In a desk robot arm, 9 g servos are held by their ears against a mounting plate. Design the piece that presses on the ears from behind.

- Servo case: 22.6 x 12.2 mm, passing right through this piece. Ears: 32.2 mm over all, 2.5 mm thick, as wide as the case.
- The piece is slipped on over the case's closed end. A flat lead of three 1.2 mm wires sticks out of one short side there and has to pass.
- Two M3 screws, 9.5 mm either side of the case's middle across its width, pull it toward the plate. They are turned a quarter turn past contact.
- At one of the two places, a screw head 5.6 mm across sits 11.7 mm along, toward the lead, and 16 mm across from the case's middle. It lies on the plate, 2.4 mm high, and its screw goes in after this piece is on.
- Two per arm, 6,000 a year.

The screws pull at the middle while the ears push back at both ends, so each long side bends like a small beam, most of all at its screw hole. That decides the outline.

The basic frame is 46 x 25 mm, cut by laser from 3 mm acrylic, with a 23 x 12.5 mm window for the case. At the screws, a plain frame would have 6.25 mm beside the window, and only 2.95 mm of it left after the 3.3 mm hole. An 11 mm boss round each screw raises that to 5.45 mm. The boss runs into the edge with a 12 mm radius, so there is no sharp inside corner where the bending peaks.

Making the whole frame 30 mm wide would also strengthen it, but it would reach 1.8 mm over the neighbouring screw head, and that screw could no longer be put in. The 25 mm edge clears that head by 0.7 mm.

A notch 4.4 mm wide and 2 mm deep at one end of the window lets the lead through.

CAD program (build123d, mm):

```python
"""Outer collar."""

from build123d import *

T = 3
CLEAR = 3.3
CORNER = 3
WINDOW = (23, 12.5)
LEAD_NOTCH = (2, 4.4)
COLLAR = (46, 25)
COLLAR_SCREWS = 19
COLLAR_BOSS = 11  # round the screws of the outer collars, where these bend most


def holes(places, d):
    with Locations(*places):
        Circle(d / 2, mode=Mode.SUBTRACT)


def patch(x0, x1, y0, y1, mode=Mode.ADD):
    with Locations(((x0 + x1) / 2, (y0 + y1) / 2)):
        Rectangle(abs(x1 - x0), abs(y1 - y0), mode=mode)


def servo_window(at, hole, angle=0):
    with Locations(Location(at, angle)):
        Rectangle(*WINDOW, mode=Mode.SUBTRACT)
        holes([(0, -COLLAR_SCREWS / 2), (0, COLLAR_SCREWS / 2)], hole)


def lead_notch(at=(0, 0)):
    """Lets the lead pass as the servo's lid goes through the window."""
    with Locations(at):
        patch(0, WINDOW[0] / 2 + LEAD_NOTCH[0], -LEAD_NOTCH[1] / 2, LEAD_NOTCH[1] / 2, Mode.SUBTRACT)


with BuildPart() as part:
    with BuildSketch() as sketch:
        RectangleRounded(*COLLAR, CORNER)
        SlotCenterToCenter(COLLAR_SCREWS, COLLAR_BOSS, rotation=90)
        fillet([v for v in sketch.vertices() if abs(abs(v.Y) - COLLAR[1] / 2) < 0.01 and abs(v.X) < COLLAR_BOSS], 12)
        servo_window((0, 0), CLEAR)
        lead_notch()
    extrude(amount=T)

result = part.part
```
